- Holds up the rear of a laser housing above a machine's deck, and leads its cables and water hoses upward out of sight.
- Datum: the deck's top face. The deck is 3 mm steel sheet, welded to a frame rail that begins 50 mm behind the mast's centre.
- Foot plate, 112 x 68 mm: its upper face is at 6 mm.
- Cap plate, 64 x 112 mm: its underside is at 452 mm.
- Both plates are mild steel and have a central 40 mm hole for the leads. A rubber sleeve, 40.3 mm outside, stands up to 34 mm high through the lower one.
- The foot's screws are 90 x 44 mm apart, with heads 10 mm across.
- Load: up to 250 N downward. Allow 200 N sideways at the top when somebody leans on the housing; the laser beam must not shift noticeably.
- Indoors. 200 a year.

A post that is also a cable duct should be a tube. It needs more than 40.3 mm inside for the sleeve, and it has to stand between screw heads that begin 40 mm from the centre. Square tube 50 x 50 x 3 has 44 mm inside and reaches 25 mm out, so a socket for the screws still fits.

Stiffness decides, because the housing carries the beam. Fixed at the foot, the 446 mm tube bends by 200 x 446³ / (3 x 206,000 x 201,000) = 0.14 mm under the sideways push, with about 11 MPa at its base. The 250 N of weight hardly counts.

That is the tube alone, and the sheet deck under the foot gives too. The push loads each pair of screws, 90 mm apart, with about 200 x 452 / 90 = 1,000 N, and every 0.1 mm that the deck gives between them moves the top by 0.1 x 452 / 90 = 0.5 mm. So the 0.14 mm doesn't yet show that the beam stays still: a dial gauge at the cap has to, with 200 N on the first machine. If the top moves too far, stiffen the deck under the foot; a thicker tube would hardly help.

It is sawn square from S235 to 446 mm, which just fills the space between the plates. Flat sides give straight weld seams on both. Powder coat follows after welding. No holes are cut in the walls, as everything enters and leaves through the ends.

CAD program (build123d, mm):

```python
"""Mast."""

from build123d import *

CUT = Mode.SUBTRACT
TABLE_H = 800
TUBE = 50
TUBE_WALL = 3
DECK_TOP = 610
LASER_X, BEAM_HEIGHT = -92, 375
TROUGH_Z = (-77, 8)
SPINE = (60, 30)
MAST_Y = 985
SPINE_Z = TROUGH_Z[0] - SPINE[1]
HEAD = Pos(0, 0, TABLE_H)
LASER = HEAD * Pos(LASER_X, 0, BEAM_HEIGHT)
MAST_CAP = LASER * Pos(0, MAST_Y, SPINE_Z - 6)


def outline(points):
    """A closed sketch through (x, y) or (x, y, corner radius)."""
    with BuildSketch() as sketch:
        corners = [point[:2] for point in points]
        area = sum(a[0] * b[1] - b[0] * a[1] for a, b in zip(corners, corners[1:] + corners[:1]))
        Polygon(*(corners if area > 0 else corners[::-1]), align=None)
        for x, y, radius in (point for point in points if len(point) == 3):
            fillet(sketch.vertices().sort_by_distance((x, y, 0))[0], radius)
    return sketch.sketch


def panel(x0, x1, y0, y1, radius=0):
    return outline([(x, y, radius) if radius else (x, y) for x, y in ((x0, y0), (x1, y0), (x1, y1), (x0, y1))])


def prism(axis, sketch, start, end, mode=Mode.ADD, taper=0):
    """Extrudes a sketch along an axis; its x and y are the two other axes, in their order."""
    plane = {"X": Plane.YZ.offset(start), "Y": Plane.XZ.offset(-start), "Z": Plane.XY.offset(start)}[axis]
    extrude(plane * sketch, amount=(start - end if axis == "Y" else end - start), taper=taper, mode=mode)


def tube(axis, x0, x1, y0, y1, start, end):
    """A length of rectangular steel tube."""
    prism(axis, panel(x0, x1, y0, y1, TUBE_WALL + 1), start, end)
    prism(axis, panel(x0 + TUBE_WALL, x1 - TUBE_WALL, y0 + TUBE_WALL, y1 - TUBE_WALL, 1), start, end, CUT)


with BuildPart() as mast:
    tube("Z", -TUBE / 2, TUBE / 2, -TUBE / 2, TUBE / 2, 6, MAST_CAP.position.Z - DECK_TOP)

result = mast.part
```
